Nine of these hold the two plastic halves of a household breaker together for life, which makes 4.5 million a year. The outer faces of the closed halves are 17.8 mm apart. At each place a 1.7 mm hole runs right through, with a recess at least 3.5 mm across and 0.7 mm deep in both outer faces. The recess floors are therefore 16.4 mm apart.

Similar breakers stand against both sides, so nothing may rise above the outer faces. The joint must stay shut against the gas pressure of a short circuit, which has not been measured yet. Closing it must not crack the plastic. The breaker lives indoors and is never reopened.

Millions of small headed pins point to cold heading, in soft C10C steel that can be formed a second time in the case. A thin zinc coat is enough indoors.

The shank is 1.6 mm, which slides into the 1.7 mm hole. The head is 3.1 mm across and 0.6 mm thick, so it lies 0.1 mm below the face. The grip is the full 16.4 mm between the recess floors.

A solid end would need a hard blow to spread, with plastic right under it. So the tail is hollow: a 0.9 mm bore leaves a 0.35 mm wall that can be rolled outward with little force. As supplied, the tail stands 1.5 mm past the floor. Rolled over, it should form a flange 2.8 mm across and 0.4 mm high, 0.3 mm below the face. That flange takes 2.05 mm³ of steel, and the tail holds 2.06 mm³. A 1.2 mm tail would hold only 1.65 mm³, a fifth too little.

The part in FreeCAD (millimetres):

```python
"""Rivet."""

import math

import FreeCAD as App
import Part
from FreeCAD import Vector

HALF = 8.9
RIVET_D = 1.6
RIVET_HEAD = 3.1
SINK = 0.7


def rounded(*corners):
    """A polygon, counter-clockwise; a third number rounds its corner."""
    points = [Vector(c[0], 0, c[1]) for c in corners]
    edges = []
    start = points[0]
    for i in range(1, len(corners)):
        p = points[i]
        if len(corners[i]) == 3:
            radius = corners[i][2]
            u = (points[i - 1] - p).normalize()
            v = (points[(i + 1) % len(points)] - p).normalize()
            half = u.getAngle(v) / 2
            length = radius / math.tan(half)
            middle = p + (u + v).normalize() * (radius / math.sin(half) - radius)
            first, last = p + u * length, p + v * length
            edges.append(Part.LineSegment(start, first).toShape())
            edges.append(Part.Arc(first, middle, last).toShape())
            start = last
        else:
            edges.append(Part.LineSegment(start, p).toShape())
            start = p
    edges.append(Part.LineSegment(start, points[0]).toShape())
    return Part.Face(Part.Wire(edges))


def turned(*profile):
    return rounded(*profile).revolve(Vector(0, 0, 0), Vector(0, 0, 1), 360)


def rivet_profile(rolled):
    r, grip, bore = RIVET_D / 2, HALF - SINK, 0.45
    tail = [(bore, -grip - 0.4), (1.4, -grip - 0.4, 0.3), (1.4, -grip), (r, -grip)] if rolled else [(bore, -grip - 1.5), (r, -grip - 1.5)]  # as supplied: enough steel for the flange
    return [(0, 0.4 - grip), (bore, 0.4 - grip), *tail, (r, grip), (RIVET_HEAD / 2, grip), (RIVET_HEAD / 2, grip + 0.6, 0.2), (0, grip + 0.6)]


rolled = True

result = turned(*rivet_profile(rolled))
Part.show(result)
```
